Some pieces of our toy car, such as horns and fenders, have a cross hole where the chassis has a round one. We need a connector between the two; 200,000 a year.

From the joint plane, the chassis piece runs from 0.1 to 7.9 mm with a 4.9 mm hole, counterbored 6.2 x 0.8 mm at both ends. On the other side the cross hole is 4.8 mm across with 1.8 mm slots, about 7.8 mm deep. One mating piece is soft, with a hole of 4.5 mm and 1.5 mm slots.

The child pushes both sides together by hand, below 40 N. The car weighs 4 N and may be picked up by any of these pieces, so hold at least 10 N. The child should be able to turn the piece to a new angle, and it should then stay there.

One end snaps and the other presses. The round end is a hollow 4.8 mm shank slit into two legs, with a lip 0.25 mm proud that springs into the far counterbore. Its ribs, 4.96 mm across, hold the angle by friction. A 6.0 mm collar stops it in the near counterbore.

The other end is a cross, 4.74 mm over its ribs, so it slides freely into a 4.8 mm hole. Only a ridge on each rib grips: 0.6 mm wide, 2.4 mm long and 4.86 mm across. A full-length press fit would make the push depend on every hundredth of the hole. I estimate 20 to 30 N, to be tested. The soft piece simply stretches over the whole cross.

Acetal suits the springing legs. The mould parts along the axis, and one slide cores the bore, which stops at the collar and leaves the middle solid.

CAD program (FreeCAD, mm):

```python
"""Axle pin."""

import math

import FreeCAD as App
import Part
from FreeCAD import Vector

PITCH = 8.0
HOLE_D = 4.9
CROSS_D, CROSS_RIB = 4.8, 1.8
GRIP = 0.06  # interference of a friction fit, whose cores are fitted to 0.02
AXLE_PLAY, RIDGE_W, RIDGE_L = 0.06, 0.6, 2.4  # an axle slides freely but for a narrow ridge on each rib; the four hold 20 to 30 N
PIN_D, PIN_BORE, PIN_L = 4.8, 3.0, 7.9
COLLAR_D, COLLAR_H = 6.0, 0.85
LIP_RISE, LIP_L, LIP_RAMP, LIP_LAND = 0.25, 0.88, 0.3, 0.08  # an oval lip: each leg gives 0.2, and a thumb pushes the pin in and out with about 20 N
SLOT_W, SLOT_L = 1.2, 6.0
ORIGIN, X, Z = Vector(0, 0, 0), Vector(1, 0, 0), Vector(0, 0, 1)


def crossed_bars(width, length):
    a = Part.makeBox(PITCH, width, length, Vector(-PITCH / 2, -width / 2, 0))
    b = Part.makeBox(width, PITCH, length, Vector(-width / 2, -PITCH / 2, 0))
    return a.fuse(b).removeSplitter()


def cross(length, more=0.0):
    """A cross hole, or with more below zero, the axle that grips in it."""
    bars = crossed_bars(CROSS_RIB + more, length)
    corners = [e for e in bars.Edges if math.hypot(e.CenterOfMass.x, e.CenterOfMass.y) < CROSS_RIB]
    bars = bars.makeFillet(0.3, corners)
    # seams of the round shapes lie between the ribs
    rod = Part.makeCylinder((CROSS_D + more) / 2, length).rotated(ORIGIN, Z, 45)
    return bars.common(rod)


def pin_slot(tip, length, width=SLOT_W):
    w, low, top = width / 2, tip - length + width / 2, tip + width
    a, b = Vector(-PITCH, -w, low), Vector(-PITCH, w, low)
    arc = Part.Arc(a, Vector(-PITCH, 0, tip - length), b).toShape()
    sides = Part.makePolygon([b, Vector(-PITCH, w, top), Vector(-PITCH, -w, top), a])
    return Part.Face(Part.Wire([arc] + sides.Edges)).extrude(Vector(2 * PITCH, 0, 0))


def pin_shank(collar, tip, foot, rise, ribs_to):
    """Collar, hollow shank with two ribs, and an oval lip: the shank's own circle, set out along y, the way that the legs give."""
    r, crest = PIN_D / 2, foot + LIP_RAMP
    rows = [(foot, 0, r), (crest, rise, r), (crest + LIP_LAND, rise, r), (tip, 0, r - 0.1)]
    circles = [Part.Wire(Part.makeCircle(radius, Vector(0, out, z))) for z, out, radius in rows]
    lip = Part.makeLoft(circles, True, True)
    lip = lip.common(Part.makeBox(PITCH, PITCH, tip + 1, Vector(-PITCH / 2, SLOT_W / 4, 0)))

    ribs = Part.makeCylinder((HOLE_D + GRIP) / 2, ribs_to - collar, Vector(0, 0, collar))
    ribs = ribs.common(Part.makeBox(2.0, PITCH, ribs_to, Vector(-1.0, -PITCH / 2, 0)))

    shank = Part.makeCylinder(r, foot).multiFuse([
        lip,
        lip.rotated(ORIGIN, Z, 180),
        Part.makeCylinder(COLLAR_D / 2, collar),
        ribs,
    ]).removeSplitter()
    # the bore ends at the collar, which stays solid
    return shank.cut(Part.makeCylinder(PIN_BORE / 2, tip - collar, Vector(0, 0, collar)))


def pin_end(slot=SLOT_L):
    """The round end, along z; its slotted lip snaps into the far counterbore."""
    tip = PIN_L
    shank = pin_shank(COLLAR_H, tip, tip - LIP_L, LIP_RISE, tip - 2.0)
    return shank.cut(pin_slot(tip, slot))


def axle_end(length=PIN_L, grip=GRIP, ridge=RIDGE_W):
    """A cross axle from z = 0, with a lead-in at its tip and a ramped crush ridge on each rib."""
    r, crest, middle = (CROSS_D - AXLE_PLAY) / 2, (CROSS_D + grip) / 2, PITCH / 2
    low, high = middle - RIDGE_L / 2, middle + RIDGE_L / 2
    ridges = Part.makeCylinder(crest, RIDGE_L, Vector(0, 0, low)).multiFuse([
        Part.makeCone(r - 0.1, crest, 0.8, Vector(0, 0, low - 0.8)),
        Part.makeCone(crest, r - 0.1, 0.8, Vector(0, 0, high)),
    ])
    ridges = ridges.rotated(ORIGIN, Z, 45).common(crossed_bars(ridge, length))

    lead_in = Part.makeCone(r - 0.5 + length, r - 0.5, length).rotated(ORIGIN, Z, 45)
    end = cross(length, -AXLE_PLAY).common(lead_in)
    return end.fuse(ridges).removeSplitter()


pin = pin_end().fuse(axle_end().rotated(ORIGIN, X, 180)).removeSplitter()

result = pin
Part.show(result)
```
